- This is the outer segment of a prosthetic index finger, the part that touches what is held.
- Datum: its pin, 1.75 mm; X along the finger, Z to its back.
- It hinges between two ears of the segment behind. They are 7.1 mm apart and 14.8 mm over their outer faces, rounded to about 4.6 mm below the pin. That segment has a shoulder at X −5.5, from Z 5.6 to 8.7. Between the ears it starts at Z 2.4; under it the gap's end slopes back to X −9.6 at Z −2, and goes straight down from there.
- Travel: straight to 90° closed, with a firm stop at both ends.
- A 0.6 mm nylon line arrives from X −6.5, Z −0.8 and closes the joint with up to 45 N. It must be tied here.
- A 1.2 mm elastic arrives doubled at Z 6.3 and must be looped here.
- Brief push: 20 N toward the back at X 37.
- It should end 45 to 50 mm ahead of the pin and be no wider than 20 mm.
- Yearly need: 30.

Pushed back by 20 N, the tip needs a stop above its pin. A hood reaches over the ears to within 0.2 mm of the shoulder and presses on it about 7 mm up, with 20 × 37 / 7 = 106 N. The tip is PLA, printed on its side, so the layers run lengthwise through hood and tongue.

The tongue is 6.4 mm wide, with 0.35 mm of play a side, and its drilled bore of 2.0 mm turns freely on the pin. The room cut for the ears ends in a face that stops the joint at 90°.

Under the pin a heel holds the line off the axis. The line is tied there to a 2 mm bar, 6.3 mm from the pin. In double shear the bar sees 45 / (2 × 3.1) = 7 MPa. On the back, an oval window of 8 × 4.4 mm holds a 2 mm bridge for the elastic's loop.

The tip reaches 47 mm ahead of the pin and droops by 10°. It widens to a pad of about 14 mm and carries a nail with a groove at its root.

The model, in CadQuery:

```python
"""Index tip."""

import math
import cadquery as cq

TIP, DROOP = 47, 10
TIP_FLEX = 90
EAR_R = 4.2
EAR_UNDER = 4.6
SHOULDER = 5.5  # extension stop, behind the tip's pin
TONGUE_HALF = 3.2
TIP_STOP_GAP = 0.2
FREE_BORE = 2.0
TIP_LEDGE = 0.45
TIP_STEP_SHARE, TIP_BACK_FULLNESS = 0.93, 3.2  # a tip's side step lies at this share of its half width
NAIL_ROOT, NAIL_LINE = (0.66, 0.79), 0.8  # the groove behind a fingernail: shares of the tip's length on the back and at the sides; width
WINDOW_L, WINDOW_W, WINDOW_DEPTH, WINDOW_AT = 8, 4.4, 6, 0.35  # a finger's window lies at this share of its tip's length
BRIDGE, BRIDGE_D = (0.8, -3), 2  # x and depth in the window
HOOD_CORD_Z = 6.3
TIE_BAR, TIE_GROOVE = (4.5, -4.4), 2  # the tendon's anchor in the tip's heel
CLEAR = 12  # a cut that goes so far from the pin clears any digit
CORD_WAY = (3.2, 2)
TIP_ROWS = [(-7.6, 6, -3, 6.2, 2), (-5, 7.4, -5, 8.4, 3.6), (-1, 8, -7.2, 8.8, 4), (4, 8, -8, 8.2, 3.4), (7.5, 7.6, -6.6, 8.2, 3.6), (11.5, 6.8, -2.8, 9, 4.6),
            (16, 6.4, -2, 9.6, 5.4), (22, 6.3, -3.2, 8, 4.6), (28, 6.6, -5.4, 5.8, 2.6), (33, 7.1, -6.8, 5, 0), (40, 7, -6.6, 4.4, -0.6), (44, 5.6, -4.6, 3.8, -0.4), (46, 2.8, -1.8, 2.6, 0.2)]


def curve(table):
    """A smooth function through {x: y} that never overshoots, and stays level beyond its ends."""
    xs, ys = zip(*sorted(table.items()))
    rates = [(ys[k + 1] - ys[k]) / (xs[k + 1] - xs[k]) for k in range(len(xs) - 1)]
    slopes = [rates[0], *(2 * p * q / (p + q) if p * q > 0 else 0 for p, q in zip(rates, rates[1:])), rates[-1]]

    def at(x):
        x = min(max(x, xs[0]), xs[-1])
        k = min(sum(v <= x for v in xs), len(xs) - 1) - 1
        h = xs[k + 1] - xs[k]
        t = (x - xs[k]) / h
        return (1 + 2 * t) * (1 - t) ** 2 * ys[k] + t * (1 - t) ** 2 * h * slopes[k] + t * t * (3 - 2 * t) * ys[k + 1] + t * t * (t - 1) * h * slopes[k + 1]
    return at


def ramp(x, start, end):
    """Rises smoothly from 0 at start to 1 at end."""
    t = min(max((x - start) / (end - start), 0), 1)
    return t * t * (3 - 2 * t)


def spline(points):
    return cq.Edge.makeSpline([cq.Vector(*p) for p in points], parameters=list(range(len(points))), scale=False)


def line(start, end):
    return cq.Edge.makeLine(cq.Vector(*start), cq.Vector(*end))


def bulge(angle, fullness):
    """A point of the unit superellipse: fullness 2 is a circle, 4 nearly a square."""
    c, s = math.cos(angle), math.sin(angle)
    r = (abs(c) ** fullness + abs(s) ** fullness) ** (-1 / fullness)
    return r * c, r * s


def pipe(points, d, across=(0, 1, 0), count=20):
    """The loft through circles along a spline, which never runs the way across."""
    path = cq.Edge.makeSpline([cq.Vector(*p) for p in points])
    circle = cq.Wire.makeCircle(d / 2, cq.Vector(0, 0, 0), cq.Vector(0, 0, 1))
    sections = []
    for k in range(count + 1):
        way = path.tangentAt(k / count)
        plane = cq.Plane(path.positionAt(k / count), cq.Vector(*across).cross(way), way)
        sections.append(circle.moved(plane.location))
    return cq.Solid.makeLoft(sections)


def cross_rod(x, z, length, d):
    """A rod along Y, centred on the middle plane."""
    return cq.Workplane("XZ", origin=(x, length / 2, z)).circle(d / 2).extrude(length)


def cord_way(start, end):
    """The flat channel for the two strands of an elastic."""
    way = cq.Vector(*end) - cq.Vector(*start)
    return cq.Workplane(cq.Plane(start, (0, 1, 0), way)).slot2D(*CORD_WAY).extrude(way.Length)


def slab(corners, y0, y1):
    """A side profile of (x, z) or (x, z, corner radius), from y0 to y1."""
    body = cq.Workplane("XZ", origin=(0, y0, 0)).polyline([c[:2] for c in corners]).close().extrude(y0 - y1)
    for x, z, r in (c for c in corners if len(c) > 2):
        body = body.edges(cq.selectors.NearestToPointSelector((x, (y0 + y1) / 2, z))).fillet(r)
    return body


def turned(x, z, angle):
    """(x, z) after closing by angle about the origin."""
    c, s = math.cos(math.radians(angle)), math.sin(math.radians(angle))
    return x * c + z * s, z * c - x * s


def digit_section(x, half, low, high, step_z):
    """A full, round belly up to the step; above it the domed back of a tip."""
    fullness, step_y = 2.6, TIP_STEP_SHARE * half
    mid = low + (step_z - low) * 0.62
    rise = (1 - (step_y / half) ** fullness) ** (1 / fullness)
    top = math.atan2(rise, step_y / half)
    unit = [bulge(top - (math.pi + 2 * top) * k / 14, fullness) for k in range(15)]
    belly = [(x, half * c, mid + s * ((step_z - mid) / rise * ramp(s, -0.6, 0.4) + (mid - low) * (1 - ramp(s, -0.6, 0.4)))) for c, s in unit]
    back = [(x, (step_y - TIP_LEDGE) * c, step_z + (high - step_z) * s) for c, s in (bulge(math.pi * (1 - k / 8), TIP_BACK_FULLNESS) for k in range(9))]
    return cq.Wire.assembleEdges([spline(belly), line(belly[-1], back[0]), spline(back), line(back[-1], belly[0])])


def digit_body(rows, count=26):
    """The loft through rows (x, half width, underside, back, step), at even steps along its skin."""
    run = [0]
    for a, b in zip(rows, rows[1:]):
        run.append(run[-1] + math.hypot(b[0] - a[0], max(abs(q - p) for p, q in zip(a[1:], b[1:]))))
    columns = [curve(dict(zip(run, column))) for column in zip(*rows)]
    return cq.Solid.makeLoft([digit_section(*(c(run[-1] * k / count) for c in columns)) for k in range(count + 1)])


def tip_rows():
    stretch = (TIP - 4) / (TIP_ROWS[-1][0] - 4)
    slim = lambda x: 1 - (1 - stretch) / 2 * ramp(x, 4, 26)  # a shorter tip is slimmer too, but not round its joint
    return [(x, *rest) if x <= 4 else (4 + (x - 4) * stretch, *(v * slim(x) for v in rest)) for x, *rest in TIP_ROWS]


def nail_root():
    """From one side step over the back to the other, running out at both ends."""
    rows, (crown, side) = tip_rows(), NAIL_ROOT
    half, _, high, step = (curve({row[0]: row[k] for row in rows}) for k in range(1, 5))
    points = []
    for k in range(1, 12):
        c, s = bulge(math.pi * k / 12, TIP_BACK_FULLNESS)
        x = TIP * (side + (crown - side) * math.sin(math.pi * k / 12))
        run_out = 0.7 * NAIL_LINE if k in (1, 11) else 0
        points.append((x, (TIP_STEP_SHARE * half(x) - TIP_LEDGE + run_out) * c, step(x) + (high(x) - step(x)) * s))
    return pipe(points, NAIL_LINE, across=(1, 0, 0))


def window():
    """The frame of the elastic's window, on the back of the tip."""
    x = WINDOW_AT * TIP
    z = curve({row[0]: row[3] for row in tip_rows()})(x)
    return cq.Location(cq.Vector(0, 0, 0), cq.Vector(0, 1, 0), DROOP) * cq.Location(cq.Vector(x, 0, z))


def elastic_in_tip():
    return (-SHOULDER - 1, 0, HOOD_CORD_Z), (window() * cq.Location(cq.Vector(-2, 0, BRIDGE[1]))).toTuple()[0]


def make_tip():
    gap = EAR_UNDER + TIP_STOP_GAP
    tip = cq.Workplane(obj=digit_body(tip_rows())).cut(cq.Workplane(obj=nail_root())).rotate((0, 0, 0), (0, 1, 0), DROOP)
    # the hood ends at the shoulder; under it the tongue slopes down to its heel
    tip = tip.cut(slab([(TIP_STOP_GAP - SHOULDER, 14), (TIP_STOP_GAP - SHOULDER, 2.6), (-4.4, -2, 4), (2.5, -9.6), (2.5, -16), (-16, -16), (-16, 14)], -CLEAR, CLEAR))
    for side in (1, -1):  # room for the ears, which ends in the closing stop
        ears = [(-12, EAR_R + 3), (gap + 0.05, EAR_R - 0.2, 3.4), (gap + 0.05, -0.6), *(turned(x, z, -TIP_FLEX) for x, z in ((-1.2, -gap), (-5.2, -gap), (-16, -gap - 7))), (-12, -20)]
        tip = tip.cut(slab(ears, side * TONGUE_HALF, side * CLEAR))
    tip = tip.cut(cross_rod(0, 0, 2 * CLEAR, FREE_BORE))
    # the elastic's window, with the bridge that it is looped round
    at = window()
    opening = cq.Workplane("XY", origin=(0, 0, -WINDOW_DEPTH)).slot2D(WINDOW_L, WINDOW_W).extrude(WINDOW_DEPTH + 4)
    tip = tip.cut(cq.Workplane(obj=opening.val().moved(at)))
    tip = tip.cut(cord_way(*elastic_in_tip()))
    tip = tip.union(cq.Workplane(obj=cross_rod(*BRIDGE, WINDOW_W + 1, BRIDGE_D).val().moved(at)))
    # the tendon's groove in the heel, with its tie bar
    x, z = TIE_BAR
    tip = tip.cut(slab([(-8, -2.6), (x + 2.4, z + 2.5, 2), (x + 2.4, -14), (-8, -14)], -TIE_GROOVE / 2, TIE_GROOVE / 2))
    return tip.union(cross_rod(x, z, 2 * TIE_GROOVE, BRIDGE_D))


result = make_tip()
```
